One sheet of the 100 mm stator stack in an eight-pole servo motor. Datum: the shaft's axis.

- Housing: bore 107.00 ± 0.018 mm. It is shrunk over the stack and must hold 32 N m at 147 °C, when heat has taken 0.15 mm of the grip. More than 0.30 mm of grip would overstretch it.
- Rotor: 60.8 mm across, turning at up to 6,000 rpm; about 0.9 T in the air gap.
- Winding: twelve coils, each spanning three slots, one coil side to a slot. A side has 46 wires of 0.9 mm, drawn in from the bore, with 0.35 mm of insulation around them.
- A key lines up the sheets while they are stacked and bonded.
- 2,000,000 a year.

Twelve coils have 24 sides, so the sheet has 24 slots. At eight poles and 4,500 rpm the field alternates at 300 Hz, which calls for thin insulated sheet: 0.5 mm M400-50A, 200 to the stack, from a progressive die.

The outside is 107.23 mm, held to ±0.055. With the housing's tolerance the grip lies between 0.16 and 0.30 mm. The 62 mm bore leaves a 0.6 mm gap to the rotor.

The teeth have parallel flanks 4.2 mm apart, so the flux is even along them: 0.9 T × 8.1 mm of bore per tooth / 4.2 is about 1.7 T. The slots widen outward and are 15.5 mm deep from the bore. Their mouths are 2.5 mm, wide enough for the 0.9 mm wires, and the tooth tips beside them keep the insulation in.

The key's notch is 4 mm wide and lies behind a tooth, where the ring behind the slots has iron to spare.

The model, in CadQuery:

```python
"""Stator lamination."""

import math
import cadquery as cq

SHEET = 0.5
STATOR_D, STATOR_BORE = 107, 62
SHRINK_FIT = 0.23
SLOTS, TOOTH_W, TOOTH_DEPTH, TOOTH_TIP, SLOT_OPENING, SLOT_R = 24, 4.2, 15.5, 0.9, 2.5, 1.5
SLOT_PITCH = 360 / SLOTS
NOTCH_W, NOTCH_FLOOR, NOTCH_CORNER_R, NOTCH_TURN = 4, 52, 0.5, -SLOT_PITCH / 2  # for the key that lines up the sheets, behind a tooth
SLOT_MOUTH, SLOT_FLOOR = STATOR_BORE / 2 + TOOTH_TIP, STATOR_BORE / 2 + TOOTH_DEPTH


def slope(degrees):
    return math.tan(math.radians(degrees))


def slot_half_width(radius):
    """The teeth have parallel flanks, so the slot widens outward."""
    return radius * slope(SLOT_PITCH / 2) - TOOTH_W / 2 / math.cos(math.radians(SLOT_PITCH / 2))


def slot_outline():
    bore, gap = STATOR_BORE / 2 - 1, SLOT_OPENING / 2
    near, far = slot_half_width(SLOT_MOUTH), slot_half_width(SLOT_FLOOR)
    return [
        (bore, -gap), (SLOT_MOUTH, -gap), (SLOT_MOUTH, -near), (SLOT_FLOOR, -far),
        (SLOT_FLOOR, far), (SLOT_MOUTH, near), (SLOT_MOUTH, gap), (bore, gap),
    ]


def notch_outline():
    half, rim = NOTCH_W / 2, STATOR_D / 2 + 1
    return [(rim, -half), (rim, half), (NOTCH_FLOOR, half), (NOTCH_FLOOR, -half)]


slot = (
    cq.Workplane("XY")
    .polyline(slot_outline()).close()
    .extrude(SHEET)
    .edges("|Z").edges(">X").fillet(SLOT_R)
)
slots = (
    cq.Workplane("XY")
    .polarArray(0, 0, 360, SLOTS)
    .eachpoint(lambda loc: slot.val().moved(loc))
)
notch = (
    cq.Workplane("XY")
    .polyline(notch_outline()).close()
    .extrude(SHEET)
    .edges("|Z").edges("<X").fillet(NOTCH_CORNER_R)
    .rotate((0, 0, 0), (0, 0, 1), NOTCH_TURN)
)

lamination = (
    cq.Workplane("XY")
    .circle((STATOR_D + SHRINK_FIT) / 2)
    .circle(STATOR_BORE / 2)
    .extrude(SHEET)
    .cut(slots)
    .cut(notch)
)

result = lamination
```
